- For an underwater thruster: closes the plastic shell's rear and carries motor, shaft bearing and shaft seals.
- Datum: the shell's front tip, along the axis.
- Shell: bore 38 mm, widening to 40 between 81.7 and 84.5 mm; end face at 92 mm, 44.8 mm across. Three M3 x 6 set screws at 87 mm.
- Motor mount: flange face at 74 mm, male thread M18 x 1 from 81 to 87 mm, then a 12.95 mm pilot that ends just short of 92 mm.
- Bearing 4 x 13 x 5 from 92 to 97 mm, loaded both ways by 7 N.
- Shaft 5 mm, with two lip seals 5 x 10 x 4.
- Tail cone: 42.2 mm across at its front face, bore 20.3 mm, from 96 to 111.5 mm, held by three M3 x 6 set screws at 107 mm.
- Motor loss 11 W, to go into the water.
- Fresh water at 0.1 MPa. Six a year.

Heat and alignment both ask for metal. Aluminium 6061 carries the motor's heat from the thread to a 4 mm collar that stands in the water, flush with the shell.

The plug is turned. Spigot, M18 thread and bearing seat are cut in one chucking, so shaft and motor line up; the seals' seat follows with the spigot in a collet.

The bearing rests on a shoulder at 97 mm with a 10.6 mm bore, which touches the outer ring only. The mount's pilot closes its other side.

Both lip seals go in from the wet end, against a step at 103 mm, so that water presses them home. The O-ring groove is 1.95 mm deep, and 0.05 mm of play to the shell's bore makes that 2 mm for 2.5 mm cord, a 20% squeeze. Pressure also pushes the collar onto the shell, with 0.1 × π × 19² = 113 N.

Grooves 4 mm wide take the set screws at any angle. Grey anodising protects it.

The part in CadQuery (millimetres):

```python
"""Tail plug. Closes the shell and carries motor, bearing and lip seals; its collar gives the motor's heat to the water."""

from math import sqrt
import cadquery as cq

POD_R, BELLY_AT = 28, 55
BELLY_ARC = 125
SHELL_L = 92
COLLAR_L = 4
COLLAR_END = SHELL_L + COLLAR_L
SHELL_BORE = 38
SHELL_MOUTH_D = 40
SHELL_LOCK_AT = 87
CONE_LOCK_AT = 107
LOCK_W, SHELL_LOCK_R, CONE_LOCK_R = 4, 17.5, 8.9  # the grooves that the set screws' tips enter
MOTOR_FACE = 70
MOUNT_T = 4
MOUNT_THREAD = 18
MOUNT_PITCH = 1
MOUNT_THREAD_TO = 87
PLUG_FROM, PLUG_TO, PLUG_BOSS_D = MOTOR_FACE + MOUNT_T, 111, 19.8
POD_SEAL_AT = 77
POD_SEAL_DEPTH = 2
POD_SEAL_W = 3.15
BEARING_D = 13
BEARING_W = 5
BEARING_AT = 92
BEARING_END = BEARING_AT + BEARING_W
LIP_D = 10
LIP_W = 4
LIPS = 2
LIP_AT = PLUG_TO - LIPS * LIP_W


def turned(points):
    """A turned piece from its half section, as (radius, z)."""
    return cq.Workplane("XZ").polyline(points).close().revolve(360, (0, 0), (0, 1))


def groove(floor_r, top_r, z, width):
    return turned([(floor_r, z), (top_r, z), (top_r, z + width), (floor_r, z + width)])


def pod_r(z):
    """The pod's radius on the long arc that runs from its belly to the end of the tail cone."""
    return POD_R - BELLY_ARC + sqrt(BELLY_ARC**2 - (z - BELLY_AT) ** 2)


PLUG_R, PLUG_PILOT_R, PLUG_PILOT_AT = SHELL_BORE / 2 - 0.05, SHELL_MOUTH_D / 2 - 0.05, SHELL_LOCK_AT + LOCK_W / 2
PLUG_TAP_TO = MOUNT_THREAD_TO + 1.5 * MOUNT_PITCH
PLUG_CORE_TO = PLUG_TAP_TO + 1.7 * MOUNT_PITCH
PLUG_CORE_R = (MOUNT_THREAD - MOUNT_PITCH) / 2
PLUG_FRONT = [(PLUG_R - 0.6, PLUG_FROM), (PLUG_R, PLUG_FROM + 1), (PLUG_R, PLUG_PILOT_AT), (PLUG_PILOT_R - 0.4, PLUG_PILOT_AT), (PLUG_PILOT_R, PLUG_PILOT_AT + 0.4),
              (PLUG_PILOT_R, SHELL_L), (pod_r(SHELL_L), SHELL_L)]
PLUG_TAIL = [(pod_r(COLLAR_END), COLLAR_END), (PLUG_BOSS_D / 2, COLLAR_END), (PLUG_BOSS_D / 2, PLUG_TO - 0.6), (PLUG_BOSS_D / 2 - 0.6, PLUG_TO)]
BEARING_LAND_R, PLUG_RELIEF_TO = 5.3, BEARING_END + 1  # the shoulder touches the outer ring only
PLUG_SEATS = [(PLUG_CORE_R, PLUG_CORE_TO), (BEARING_D / 2 + 0.3, PLUG_CORE_TO), (BEARING_D / 2, PLUG_CORE_TO + 0.5), (BEARING_D / 2, BEARING_END),
              (BEARING_LAND_R, BEARING_END), (BEARING_LAND_R, PLUG_RELIEF_TO)]
LIP_SEAT = [(LIP_D / 2 + 0.3, PLUG_TO), (LIP_D / 2, PLUG_TO - 0.6), (LIP_D / 2, LIP_AT)]
PLUG_HOLE_D = 6
PLUG_GROOVES = [(SHELL_BORE / 2 - POD_SEAL_DEPTH, POD_SEAL_AT, POD_SEAL_W), (SHELL_LOCK_R, SHELL_LOCK_AT - LOCK_W / 2, LOCK_W), (CONE_LOCK_R, CONE_LOCK_AT - LOCK_W / 2, LOCK_W)]

thread = [(MOUNT_THREAD / 2, PLUG_FROM), (MOUNT_THREAD / 2, PLUG_TAP_TO), (PLUG_CORE_R, PLUG_TAP_TO)]
plug = (
    turned([(0, PLUG_FROM), *PLUG_FRONT, *PLUG_TAIL, (0, PLUG_TO)])
    .cut(turned([(0, PLUG_FROM), *thread, *PLUG_SEATS, (0, PLUG_RELIEF_TO)]))
    .cut(turned([(0, PLUG_TO), *LIP_SEAT, (0, LIP_AT)]))
    .cut(cq.Workplane("XY").circle(PLUG_HOLE_D / 2).extrude(PLUG_TO))
)
for floor_r, z, width in PLUG_GROOVES:
    plug = plug.cut(groove(floor_r, POD_R, z, width))

result = plug
```
